The charge inlet of an outdoor battery tray needs a rain cover that can't get lost, and a seal behind its flange. One piece should do both.

Work from the inlet's centre, on the wall's outer face. The inlet's body, 19 x 10 mm with 2 mm corner radii, passes through the wall. Its flange is 38 x 14 mm and 2 mm thick, and two 2.9 mm screws at ±14 mm clamp it. The socket's mouth is 17 x 8 mm and 8 mm deep, rounded at one end and square at the other. Two 4 mm pins stand in it, 9 mm apart, with their tips 1 mm below the face. The wall ends 7.5 mm above the centre, with free space over it. The cover is opened by cold, wet fingers and must stay out of the plug's way. It lives in sun, frost and splashes. 6,000 pieces a year.

A part that is gasket, hinge and stopper at once has to be rubber. I choose silicone, which stays soft in frost and stands sunlight, pressed in a simple two-part mould.

The foot matches the 38 x 14 mm flange and is 1.5 mm thick, with openings for the body and both screws. A neck 26 mm wide rises from it. From the foot's edge to the middle of the stopper are 19.5 mm. Folding over the flange to the mouth's centre takes about 12.5 mm, so the rest forms a loose bend and doesn't pull the stopper out.

The stopper is 17.4 x 8.4 mm at its base, 0.2 mm a side larger than the mouth, and tapers by 3° so that its tip enters freely. It is 5 mm long, with two 4.4 mm holes for the pins. Its corners are round at both ends, which leaves small gaps at the mouth's square end. The sheet covers these and reaches 2 mm past the mouth's ends, but only the stopper's grip holds it down, so the seal against splashes is to be tested. The screw heads are 2.4 mm high and begin only 2.5 mm from the stopper. A sheet 34 mm wide would land on them and hold the stopper partly out of the mouth; 2.4 mm out, it is just 0.07 mm a side larger than the mouth. So the sheet round the stopper is 21 mm wide and lies flat between the heads, 0.7 mm clear of each. A tongue 16 mm wide and 10 mm long gives the fingers a grip. It reaches 9.5 mm past the flange when shut; a tongue of 3 mm would reach only 2.5 mm, too little for cold, wet fingers.

The part in CadQuery (millimetres):

```python
"""Inlet flap. Its foot is the inlet's gasket. It stands open; folded down, its bung is pushed into the inlet's mouth."""

from math import radians, tan
import cadquery as cq

DRAFT = 1
INLET_SCREWS = 28
INLET_MOUTH = (17, 8)
INLET_PITCH = 9
INLET_PIN = 4
FLAP_T = 1.5
FLAP_REACH = 26.5
INLET_BODY = (19, 10, 12)
BOX_CLEAR = 3.2


def lean(height, draft=DRAFT):
    return abs(height) * tan(radians(draft))


def both_sides(half):
    """The anticlockwise outline whose right half is given from the bottom up."""
    return [*half, *[(-u, v) for u, v in reversed(half)]]


def rounded(width, length, corner):
    """A rectangle with rounded corners."""
    return cq.Sketch().rect(width, length).vertices().fillet(corner).reset()


def peg(d, start, end, draft=DRAFT):
    """A boss or core pin, d across at z = start, that narrows toward z = end."""
    profile = [(0, start), (d / 2, start), (d / 2 - lean(end - start, draft), end), (0, end)]
    return cq.Workplane("XZ").polyline(profile).close().revolve(360, (0, 0), (0, 1))


def block(width, length, height, draft, corner):
    """A pad, width x length at its foot, that narrows toward z = height."""
    less = lean(height, draft)
    foot = rounded(width, length, corner)
    top = rounded(width - 2 * less, length - 2 * less, corner - less)
    return cq.Workplane("XY").placeSketch(foot, top.moved(cq.Location(cq.Vector(0, 0, height)))).loft(ruled=True)


FLAP = both_sides([(19, -7), (19, 7), (13, 7), (13, 19.5), (10.5, 19.5), (10.5, 33), (8, 33), (8, 43)])  # round the bung it lies between the screw heads

outline = cq.Sketch().polygon([*FLAP, FLAP[0]]).vertices().fillet(1).reset()
flap = cq.Workplane("XY").placeSketch(outline).extrude(FLAP_T)
flap = flap.cut(cq.Workplane("XY").placeSketch(rounded(*INLET_BODY[:2], 2)).extrude(FLAP_T))
flap = flap.cut(
    cq.Workplane("XY")
    .pushPoints([(-INLET_SCREWS / 2, 0), (INLET_SCREWS / 2, 0)])
    .circle(BOX_CLEAR / 2)
    .extrude(FLAP_T)
)

bung = block(INLET_MOUTH[0] + 0.4, INLET_MOUTH[1] + 0.4, 5, 3, 3.5)
flap = flap.union(bung.translate((0, FLAP_REACH, FLAP_T)))
for x in (-INLET_PITCH / 2, INLET_PITCH / 2):
    flap = flap.cut(peg(INLET_PIN + 0.4, 5, 0).translate((x, FLAP_REACH, FLAP_T)))

result = flap
```
